A disinfectant bottle rides upright in a cleaning robot and must not tip or rattle when the robot brakes at 1.5 m/s². Design what holds it. A technician lifts the bottle straight out for cleaning. A splash guard reaches 24 mm over the bottle's rear, about 138 mm above the tray, and is taken off first.

The bottle is 80 mm in diameter and 112 mm high, straight-sided up to 90 mm, and weighs about 0.5 kg full. Hoses leave from its cap, so the upper half must stay free.

The floor is a steel tray with two M4 threads, 44 mm apart, centred under the bottle. Button screws M4 x 8, with heads 7.6 mm wide and 2.2 mm high, are in stock. A pump stands on each side, and the two leave a gap of 88 mm centred on the bottle. Agent may drip. 120 are needed a year.

Between pumps 88 mm apart, an 80 mm bottle leaves 4 mm on each side. The cup takes 2.5 of these: its bore is 80.8 mm, loose enough to lift the bottle out, and its outside is 85 mm.

The screws lie under the bottle, so the bottle can't stand on the floor itself. It stands on a ledge 8 mm up, open inside 68 mm. The screw heads lie in the 5 mm recess below it, on a 3 mm floor.

The wall rises to 55 mm and so holds the lowest 47 mm of the bottle, which is about up to its centre of mass when full. Braking pulls with only 0.5 x 1.5 = 0.75 N, so a wall of 2.1 mm is ample. The upper half stays free for the hoses. PA12 stands the drips, and printing needs no mould for 120 a year.

The part in build123d (millimetres):

```python
"""Bottle cup."""

from functools import cache
from build123d import *

CLEAR = {2: 2.4, 2.5: 2.9, 3: 3.4, 4: 4.5, 5: 5.5, 6: 6.6, 8: 9, 10: 11}


def turned(*corners):
    """Half section of a round piece from corners (diameter, z) or (diameter, z, chamfer)."""
    points, cut = [Vector(c[0] / 2, c[1]) for c in corners], []
    for k, (corner, p) in enumerate(zip(corners, points)):
        cut += [p + (q - p).normalized() * corner[2] for q in (points[k - 1], points[(k + 1) % len(points)])] if len(corner) > 2 else [p]
    with BuildSketch(Plane.XZ) as half:
        Polygon(*cut, align=None)
    return half.sketch


BOTTLE_D = 80


@cache
def make_bottle_cup():
    with BuildPart() as cup:
        revolve(turned((0, 0), (BOTTLE_D + 5, 0), (BOTTLE_D + 5, 55), (BOTTLE_D + 0.8, 55, 1), (BOTTLE_D + 0.8, 8), (BOTTLE_D - 12, 8), (BOTTLE_D - 12, 3), (0, 3)), Axis.Z)
        with GridLocations(44, 0, 2, 1):
            Hole(CLEAR[4] / 2)
    return cup.part


result = make_bottle_cup()
```
